100,000 a year of a screw that drives a servo's nut. It turns at up to 13,850 rpm, with 2.8 mN·m and 6.6 N of thrust either way at worst.

Lengths in mm from the face of the ball bearing's inner ring that looks towards the nut, plus towards the gears:

- Inner ring: bore 1.0, outside 1.6, from -1 to 0. It takes all the thrust.
- A brass collar, bore 0.96, sits from -2.5 to -1, and needs at least 1 mm of shaft in front for a solder fillet. No acid flux may be used.
- Nut: M1.4, four starts, pitch 0.3. It works between 1.0 and 19.8.
- Plain bronze bush: bore 1.5, from 20.3 to 21.7.
- Plastic gear wheel: face at 22.1, bore 1.19, length 1.8. It must neither slip nor creep inwards.

The screw goes in through the bush, tip first.

Everything up to the bush has to pass a 1.5 mm bore, so the diameters step down towards the tip: journal 1.47, thread 1.4, bearing seat 0.985.

The blank is headed from stainless steel, and the thread and the wheel's knurl are rolled, which is quick and leaves a smooth flank for the nut. Only the tip is turned, and tip and journal are ground. A nickel coat lets solder wet the steel with a mild flux.

The thread's end forms a shoulder for the inner ring. A relief of 0.88 mm beside it lets the ring lie flat, and carries 6.6 N at 11 MPa. In torsion the thread's core, about 1.03 mm, sees 13 MPa.

The thread runs to 19.95, just past the nut's last position. The journal continues to 22.1, where its step stops the wheel. The wheel's seat is 1.2 mm at the mean of the knurl. The tip reaches 4.1 mm beyond the shoulder, which leaves 1.6 mm in front of the collar, rounded at the end.

CAD program (OpenSCAD, mm):

```openscad
// Lead screw. Along Z from its tip: the seat of collar and bearing, relief, thread, run-out, the bush's journal and the knurled seat of the wheel.

$fn = 96;

WHEEL_X = 25.8;
WHEEL_T = 1;
HUB_L = 0.8;
BEARING_BORE = 1;
BEARING_W = 1;
BEARING_X = 3.2;
BEARING_X1 = BEARING_X + BEARING_W / 2;
END_BUSH_BORE = 1.5;
THREAD_D = 1.4;
THREAD_PITCH = 0.3;
TIP_X = -0.4;
TIP_R = 0.35;
SCREW_END_X = WHEEL_X + WHEEL_T + HUB_L;
BLANK_D = 1.16;
JOURNAL_X = 24.1;
STEP_L = 0.2;
END_CHAMFER = 0.2;
// before the nickel, which takes 0.004 of each
JOURNAL_PLAY = 0.03;
TIP_PLAY = 0.015;
// lets the inner ring lie flat on the shoulder
RELIEF_D = 0.88;
RELIEF_L = 0.3;
RELIEF_RAMP = 0.15;
SEAT_D = 1.2;
TIP_D = BEARING_BORE - TIP_PLAY;
JOURNAL_D = END_BUSH_BORE - JOURNAL_PLAY;
SHOULDER_Z = BEARING_X1 - TIP_X;
SCREW_L = SCREW_END_X - TIP_X;
JOURNAL_Z = JOURNAL_X - TIP_X;
THREAD_END_Z = JOURNAL_Z - 1.5 * THREAD_PITCH;
SEAT_Z = WHEEL_X - TIP_X;

module half() {
    tip_round = [for (a = [-90 : 3.75 : 0])
        [TIP_D / 2 - TIP_R + TIP_R * cos(a), TIP_R + TIP_R * sin(a)]];

    polygon(concat(
        [[0, 0]],
        tip_round,
        [
            [TIP_D / 2, SHOULDER_Z - RELIEF_L],
            [RELIEF_D / 2, SHOULDER_Z - RELIEF_L + RELIEF_RAMP],
            [RELIEF_D / 2, SHOULDER_Z],
            [THREAD_D / 2, SHOULDER_Z],
            [THREAD_D / 2, THREAD_END_Z],
            [BLANK_D / 2, THREAD_END_Z],
            [BLANK_D / 2, JOURNAL_Z - STEP_L],
            [JOURNAL_D / 2, JOURNAL_Z],
            [JOURNAL_D / 2, SEAT_Z],
            [SEAT_D / 2, SEAT_Z],
            [SEAT_D / 2, SCREW_L - END_CHAMFER],
            [SEAT_D / 2 - END_CHAMFER, SCREW_L],
            [0, SCREW_L]
        ]
    ));
}

module screw() {
    rotate_extrude() half();
}

screw();
```
